Between a robot's elbow and its tilting wrist runs the forearm, which must be light, hold the tilt motor (60 frame, 102 mm long, driving by belt, on a 76 × 96 plate with four M5 on 50 × 82) and let two 8 mm leads through. From the wrist centre (x forward, y along the tilt axis, in mm), the elbow's collar ends at x = −642 with a 124 bore, eight M6 on a 154 circle and a 6 mm pin at radius 77 toward +y, midway between two of them; the tilt reducer seats at y = 56 (74 pilot, 95 flange, eight M3 on 84), and a 78 × 10 bearing sits between y = −49 and −59. The wrist, 88 wide over its hubs and 118 across its nose, which starts 63 from the tilt axis, swings between them and sweeps up to 105 behind the centre; wrist and load weigh 14 kg, 140 off the centre, roll torque peaks at 165 N m, and 300 forearms are made a year.

The wrist needs a support on each side, so the forearm is a tube that opens into a fork. Its gap ends 112 mm behind the wrist centre, 7 mm clear of the sweep. The tilt motor lies across the tube 240 mm behind the tilt axis, and pockets in both cheeks hold belt and leads, together with a 20 mm deep cover on each: the pulleys reach y = 106, 14 mm beyond the cheek.

Aluminium A356 is sand cast on its side round two cores, with 1.2° of draft on the cheeks. The tube's wall is 7 mm. At its slimmest, 130 mm outside and 116 inside, the bending is 14 × 9.81 × 0.65 = 89 N m, about 1 MPa before its own weight. Four ribs lead into the root flange.

Reducer pilot and bearing seat are bored in one set-up, in line within a 0.03 mm zone, because the wrist turns in both. At the root a short spigot centres the forearm in the collar, and a slot takes the pin, which then only sets the angle.

The model, in CadQuery:

```python
"""Forearm."""

import math
import cadquery as cq

UP = (0, 0, 1)
FRONT = (1, 0, 0)
REAR = (-1, 0, 0)
FAR = (0, 1, 0)
NEAR = (0, -1, 0)


def on(way, x=0, y=0, z=0):
    """A plane whose own z axis points along way, out of a face."""
    return cq.Plane((x, y, z), FAR if way[0] else FRONT, way)


def polar(radius, angle):
    return radius * math.cos(math.radians(angle)), radius * math.sin(math.radians(angle))


def ring(radius, count, start=0):
    return [polar(radius, start + 360 * k / count) for k in range(count)]


def corners(length, width):
    return [(u * length / 2, v * width / 2) for u in (-1, 1) for v in (-1, 1)]


FOREARM = 952
FIT = 0.04  # comes off a spigot
WIDE_FIT = 0.1  # more play for the forearm's spigot, which is milled round its outline
FLOAT = 0.5  # behind the outer ring of the wrist's bearing: the reducer locates the wrist
LEAD_IN = 0.5
CLEAR = {3: 3.4, 4: 4.5, 5: 5.5, 6: 6.6, 8: 9, 10: 11, 12: 13.5}


class SW5:  # strain wave 20
    """The case's flange starts at z = 0 and seats at z = flange; the output face looks up."""
    od = 95
    flange = 8
    pilot = 74
    out_z = 22
    pcd = 84
    count = 8


WRIST_BEARING = (60, 78, 10)
BELT_PITCH = 5
SMALL_PULLEY = 24
J5_BELT = 120


def pitch_radius(teeth):
    return teeth * BELT_PITCH / math.tau


def belt_centres(first, second, teeth):
    spread, free = pitch_radius(first) - pitch_radius(second), (teeth - (first + second) / 2) * BELT_PITCH
    return (free + math.sqrt(free**2 - 8 * spread**2)) / 4


BARREL_FRONT = 238
MOTOR_WINDOW = (88, 66, 9)
PLATE_SIZE = (76, 96, 8)
PLATE_SCREWS = (50, 82)
COLLAR_D = 171
COLLAR_L = 72
COLLAR_BORE = 124
COLLAR_SCREW_R = 77
FORE_SPIGOT = COLLAR_BORE - FIT - WIDE_FIT
FORE_ROOT = BARREL_FRONT + COLLAR_L - FOREARM
FORE_FLANGE, FORE_WALL, CHEEK_DRAFT = 13, 7, 1.2
FORE_TUBE = [(FORE_ROOT + 10, 68, 68), (-570, 66, 66), (-510, 65, 65), (-450, 70, 63), (-390, 86, 61)]  # x, half width, half height
RIB_W, RIB_ROOT_R, RIB_END_R, RIB_END = 30, 78, 73, -460
COVER_REAR, COVER_REAR_R, COVER_NECK, COVER_FRONT_R = -381, 64, 60, 66
COVER_BLEND_R = 50
CHEEK_OUT, CHEEK_FLOOR, CHEEK_IN, CHEEK_BOSS, CHEEK_BOSS_R, FORK_END = 92, 74, 66, 46, 56, -112
COVER_RIM = 10
COVER_SCREWS = [(COVER_REAR - COVER_REAR_R + 7.5, 0), (COVER_FRONT_R - 7.5, 0), *[(x, v * z) for x, z in ((-345, 56), (-175, 54), (-62, 53)) for v in (-1, 1)]]
J5_CENTRES = belt_centres(SMALL_PULLEY, SMALL_PULLEY, J5_BELT)
J5_PLATE_Y, J5_OUTPUT_Y, WRIST_BEARING_Y = 76, 42, -49
J5_ZERO = polar(60, 42)
J5_ZERO_D = 5
COVER_BOSSES = [*COVER_SCREWS, J5_ZERO]
FORE_PIN = 6
LOOP_CLIP = (-150, -6)
FIXTURE_X = -410, -135  # the casting is bolted down here to be bored
FIXTURE_HOLES = [(x, v) for x in FIXTURE_X for v in (-30, 30)]
FORE_FACE = on(REAR, FORE_ROOT)
CHEEKS = on(NEAR, y=-CHEEK_OUT), on(FAR, y=CHEEK_OUT)
CHEEK_FLOORS = on(NEAR, y=-CHEEK_FLOOR), on(FAR, y=CHEEK_FLOOR)
J5_SEAT_Y = J5_OUTPUT_Y + SW5.out_z - SW5.flange
J5_SEAT = on(FAR, y=J5_SEAT_Y)
J5_PLATE = on(FAR, -J5_CENTRES, J5_PLATE_Y)
WRIST_SEAT_Y = WRIST_BEARING_Y - WRIST_BEARING[2]
WRIST_BEARING_SEAT = on(NEAR, y=WRIST_SEAT_Y)
CENTRE = [(0, 0)]
# plane, points, diameter, depth, kind: drill, tap, ream, spotface, bore, or seat: a bore that fits, with a lead-in
FOREARM_HOLES = {
    "flange screw heads": (on(FRONT, FORE_ROOT + FORE_FLANGE + 6), ring(COLLAR_SCREW_R + 18, 8, 22.5), 50, 6, "spotface"),  # scallops of a side cutter
    "flange screws": (FORE_FACE, ring(COLLAR_SCREW_R, 8, 22.5), CLEAR[6], FORE_FLANGE, "drill"),
    "J5 flange room": (CHEEKS[1], CENTRE, SW5.od + 3, CHEEK_OUT - J5_SEAT_Y, "bore"),
    "J5 pilot": (J5_SEAT, CENTRE, SW5.pilot, J5_SEAT_Y - CHEEK_BOSS, "seat"),
    "J5 case screws": (J5_SEAT, ring(SW5.pcd / 2, SW5.count), 3, J5_SEAT_Y - CHEEK_BOSS, "tap"),
    "plate screws": (J5_PLATE, corners(*PLATE_SCREWS), 5, J5_PLATE_Y - CHEEK_IN, "tap"),
    "far cover screws": (CHEEKS[1], COVER_SCREWS, 4, 13, "tap"),
    "trunnion room": (CHEEKS[0], CENTRE, SW5.od + 3, CHEEK_OUT + WRIST_SEAT_Y, "bore"),
    "wrist bearing": (WRIST_BEARING_SEAT, CENTRE, WRIST_BEARING[1], WRIST_BEARING[2] + FLOAT, "seat"),
    "trunnion passage": (WRIST_BEARING_SEAT, CENTRE, SW5.pilot + 1, -WRIST_SEAT_Y - CHEEK_BOSS, "bore"),
    "near cover screws": (CHEEKS[0], COVER_SCREWS, 4, 13, "tap"),
    "J5 zero": (CHEEKS[0], [J5_ZERO], J5_ZERO_D, CHEEK_OUT - CHEEK_IN, "ream"),
    "lead clip": (CHEEK_FLOORS[0], [LOOP_CLIP], 5, CHEEK_FLOOR - CHEEK_IN, "tap"),
    "near fixture holes": (CHEEK_FLOORS[0], FIXTURE_HOLES, CLEAR[6], CHEEK_FLOOR - CHEEK_IN, "drill"),
    "far fixture holes": (CHEEK_FLOORS[1], FIXTURE_HOLES, CLEAR[6], CHEEK_FLOOR - CHEEK_IN, "drill"),
}
PIN_SLOT_DEPTH = 8


def prism(at, length, width, radius, height):
    """A block with rounded corners."""
    shape = cq.Sketch().rect(length, width).vertices().fillet(radius)
    return cq.Workplane(at).placeSketch(shape).extrude(height)


def boss(at, radius, height):
    return cq.Workplane(at).circle(radius).extrude(height)


def machine(body, holes):
    for at, points, d, depth, kind in holes.values():
        body = body.cut(cq.Workplane(at).pushPoints(points).circle(d / 2).extrude(-depth))
        if kind == "seat":
            lead_in = cq.Solid.makeCone(d / 2 + LEAD_IN, d / 2, LEAD_IN, at.origin, at.zDir * -1)
            body = body.cut(cq.Workplane(obj=lead_in))
    return body


def pin_slot(at, x, pin):
    """A slot that runs out along the plane's x axis: a spigot centres the piece, so the pin only clocks it."""
    return cq.Workplane(at).pushPoints([(x, 0)]).slot2D(pin + 2, pin + FIT).extrude(-PIN_SLOT_DEPTH)


def cover_outline(at, grow=0):
    """Two circles and their tangents, which blend into the larger front circle; grow moves the outline outwards."""
    rear, front, blend = COVER_REAR_R + grow, COVER_FRONT_R + grow, COVER_BLEND_R - grow
    turn = math.degrees(math.acos((COVER_REAR_R - COVER_NECK) / -COVER_REAR))
    meet = turn + math.degrees(math.acos((COVER_NECK + COVER_BLEND_R) / (COVER_FRONT_R + COVER_BLEND_R)))
    cx, cy = polar(COVER_FRONT_R + COVER_BLEND_R, meet)  # centre of the blend
    u, v = polar(rear, turn)
    (lu, lv), (mu, mv) = polar(blend, turn), polar(blend, (turn + meet) / 2)
    fx, fy = polar(front, meet)
    return (
        cq.Workplane(at)
        .moveTo(COVER_REAR + u, v)
        .threePointArc((COVER_REAR - rear, 0), (COVER_REAR + u, -v))
        .lineTo(cx - lu, -(cy - lv))
        .threePointArc((cx - mu, -(cy - mv)), (fx, -fy))
        .threePointArc((front, 0), (fx, fy))
        .threePointArc((cx - mu, cy - mv), (cx - lu, cy - lv))
        .close()
    )


# The outline at the parting, from which the draft leads to the covers
CHEEK_PARTING = CHEEK_OUT * math.tan(math.radians(CHEEK_DRAFT))


def both_ways(grow, depth):
    """A body that is drawn from the parting at y = 0 to both sides."""
    return cover_outline(on(NEAR), grow).extrude(depth, taper=CHEEK_DRAFT).mirror("XZ", union=True)


def tube(rows, ruled=False):
    """A loft through ovals: x, half width, half height."""
    ovals = [cq.Workplane(on(FRONT, x)).ellipse(wide, high).val() for x, wide, high in rows]
    return cq.Workplane(obj=cq.Solid.makeLoft(ovals, ruled))


def forearm_skin():
    slope = math.atan((RIB_ROOT_R - RIB_END_R) / (RIB_END - FORE_ROOT))
    flange = (
        cq.Workplane("XY")
        .polyline([
            (FORE_ROOT - 4, 0), (FORE_ROOT + FORE_FLANGE + 4, 0), (FORE_ROOT + FORE_FLANGE + 4, 62),
            (FORE_ROOT + FORE_FLANGE, COLLAR_D / 2), (FORE_ROOT, COLLAR_D / 2),
            (FORE_ROOT, FORE_SPIGOT / 2), (FORE_ROOT - 4, FORE_SPIGOT / 2),
        ])
        .close()
        .revolve(360, (0, 0, 0), (1, 0, 0))
    )
    skin = both_ways(CHEEK_PARTING, CHEEK_OUT).union(tube(FORE_TUBE)).union(flange)
    rib_plane = cq.Plane((FORE_ROOT + 10, 0, RIB_ROOT_R - RIB_W / 2), (math.cos(slope), 0, -math.sin(slope)), FAR)
    for angle in range(0, 360, 90):  # the ribs at the sides run into the cheeks
        length = RIB_END - FORE_ROOT + (RIB_W if angle % 180 else -RIB_W)
        rib = (
            cq.Workplane(rib_plane)
            .polyline([(0, 0), (0, RIB_W / 2), (length, RIB_W / 2), (length + RIB_W, 3), (length + RIB_W, 0)])
            .close()
            .revolve(360, (0, 0, 0), (1, 0, 0))
        )
        skin = skin.union(rib.rotate((0, 0, 0), (1, 0, 0), angle))
    return skin


def fork_gap():
    gap = prism(on(UP, FORK_END + 110, 0, -100), 220, 2 * CHEEK_IN, 24, 200)
    for at in (on(NEAR, y=-CHEEK_BOSS), on(FAR, y=CHEEK_BOSS)):
        gap = gap.cut(boss(at, CHEEK_BOSS_R, CHEEK_IN - CHEEK_BOSS))
    return gap


def cheek_opening(at, height):
    """The opening inside a rim, which swells round each screw."""
    bosses = cq.Workplane(at).pushPoints(COVER_BOSSES).circle(7.5).extrude(height)
    return cover_outline(at, -COVER_RIM).extrude(height).cut(bosses)


def forearm_room():
    """The tube's bore, the J5 motor's room, and the pockets behind the covers."""
    front = cq.Workplane(on(FRONT, FORK_END - FORE_WALL)).rect(400, 400).extrude(400)
    room = (
        both_ways(CHEEK_PARTING - FORE_WALL, CHEEK_IN)
        .cut(front)
        .union(tube([(FORE_ROOT + 30, 60, 60), (-510, 58, 58), (-450, 63, 56), (COVER_REAR - 10, 65, 53)], ruled=True))
        .union(tube([(FORE_ROOT + 8, 54, 54), (FORE_ROOT + 30, 60, 60)]))
        .union(boss(on(REAR, FORE_ROOT + 8), 54, 25))
    )
    for floor in CHEEK_FLOORS:
        room = room.union(cheek_opening(floor, CHEEK_OUT - CHEEK_FLOOR + 10))
    return (
        room
        .cut(prism(J5_PLATE, PLATE_SIZE[0] + 30, PLATE_SIZE[1] + 2, 12, CHEEK_FLOOR - J5_PLATE_Y))
        .union(prism(on(FAR, -J5_CENTRES, J5_PLATE_Y + 10), *MOTOR_WINDOW, -25))
        .union(prism(on(NEAR, -290, -CHEEK_IN + 2), 200, 76, 30, 15))
    )


forearm = forearm_skin().cut(fork_gap()).cut(forearm_room())
forearm = forearm.cut(pin_slot(FORE_FACE, COLLAR_SCREW_R, FORE_PIN))
forearm = machine(forearm, FOREARM_HOLES)

result = forearm
```
